- Upper half of a plain bearing in which a 90 g camera unit tilts through 47 degrees, slowly and often.
- Shaft: a hollow ABS journal, 11.4 across, with its axis along x.
- Below: a support 3 thick along x, with the bearing's lower half cut into it. Its top is level with the journal's axis.
- Two bosses on that support, 4.4 across with 1.6 mm pilots, stand 10 to each side of the axis.
- The moving unit's collar, 14.2 across, runs 0.25 from the support's inner face.
- The unit is dropped in from above, so this piece goes on last.
- Worst load: a 150 g shock upward, 66 N at this bearing.
- 100,000 a year, for indoor use.

The piece must open the bearing for assembly, then hold 66 N upward. I make it a small acetal bar with an arch in the middle, injection moulded; acetal slides well on the ABS journal.

The half bore is 11.65 across, 0.25 over the journal, so the camera unit turns freely while the cap sits hard on its bosses. The arch is about 1.8 thick. The bar is 2.8 wide and the arch 3.1 at its foot, which leaves 0.2 to the moving collar.

The two ends are 2 mm thick, with 2.3 mm screw holes. Each screw takes 33 N, 2.7 mm from the arch's foot. On a section 2.8 × 2 that gives 89 N·mm / 1.87 mm³ = 48 MPa, below acetal's yield of about 65 MPa. The crown, where the journal touches first, is to be tested.

The flat underside is the parting face, so the mould needs no slide.

The part in FreeCAD (millimetres):

```python
"""Journal cap."""

from math import radians, sqrt, tan

import FreeCAD as App
import Part
from FreeCAD import Vector

RIB_DRAFT = 0.75
CLEAR_D = 2.3
BOSS_D = 4.4
FLANGE = 2  # under a screw's head
SUPPORT_T = 3
SUPPORT_SCREW_Y = 10
JOURNAL_D = 11.4
SIDES = (1, -1)


def lean(length, angle=RIB_DRAFT):
    """What a draft takes off over a length."""
    return length * tan(radians(angle))


def peg(d, length):
    """A round peg of diameter d along X, centred on the origin."""
    solid = Part.makeCylinder(d / 2, length)
    solid.rotate(Vector(0, 0, 0), Vector(0, 1, 0), 90)
    solid.translate(Vector(-length / 2, 0, 0))
    return solid


def rectangle(width, thick, z):
    """A rectangular wire centred on the Z axis, at height z."""
    x, y = width / 2, thick / 2
    return Part.makePolygon([Vector(-x, -y, z), Vector(x, -y, z), Vector(x, y, z), Vector(-x, y, z), Vector(-x, -y, z)])


def rib(width, thick, height, draft=RIB_DRAFT):
    """A rib of that section at its top, which thickens toward its root at z = 0."""
    grow = 2 * lean(height, draft)
    return Part.makeLoft([rectangle(width, thick, height), rectangle(width + grow, thick + grow, 0)], True)


def cap_bar(bridge_r):
    """A bar for two screws, with a bridge in its middle"""
    bridge = peg(2 * bridge_r, 2 * SUPPORT_T).common(rib(SUPPORT_T - 0.1, 4 * bridge_r, bridge_r + 1))

    # The bar's straight sides run into the round bosses
    x = (SUPPORT_T - 0.2) / 2
    y = SUPPORT_SCREW_Y - sqrt((BOSS_D / 2) ** 2 - x**2)
    end = SUPPORT_SCREW_Y + BOSS_D / 2
    outline = Part.Wire([
        Part.LineSegment(Vector(x, -y, 0), Vector(x, y, 0)).toShape(),
        Part.Arc(Vector(x, y, 0), Vector(0, end, 0), Vector(-x, y, 0)).toShape(),
        Part.LineSegment(Vector(-x, y, 0), Vector(-x, -y, 0)).toShape(),
        Part.Arc(Vector(-x, -y, 0), Vector(0, -end, 0), Vector(x, -y, 0)).toShape(),
    ])
    flange = Part.Face(outline).extrude(Vector(0, 0, FLANGE))
    for s in SIDES:
        flange = flange.cut(Part.makeCylinder(CLEAR_D / 2, FLANGE + 2, Vector(0, s * SUPPORT_SCREW_Y, -1)))

    return bridge.fuse(flange).removeSplitter()


def journal_seat():
    """Bearing of the hollow journal, half in the support below and half in this cap"""
    return peg(JOURNAL_D + 0.25, 2 * SUPPORT_T)


result = cap_bar(JOURNAL_D / 2 + 1.9).cut(journal_seat()).removeSplitter()
Part.show(result)
```
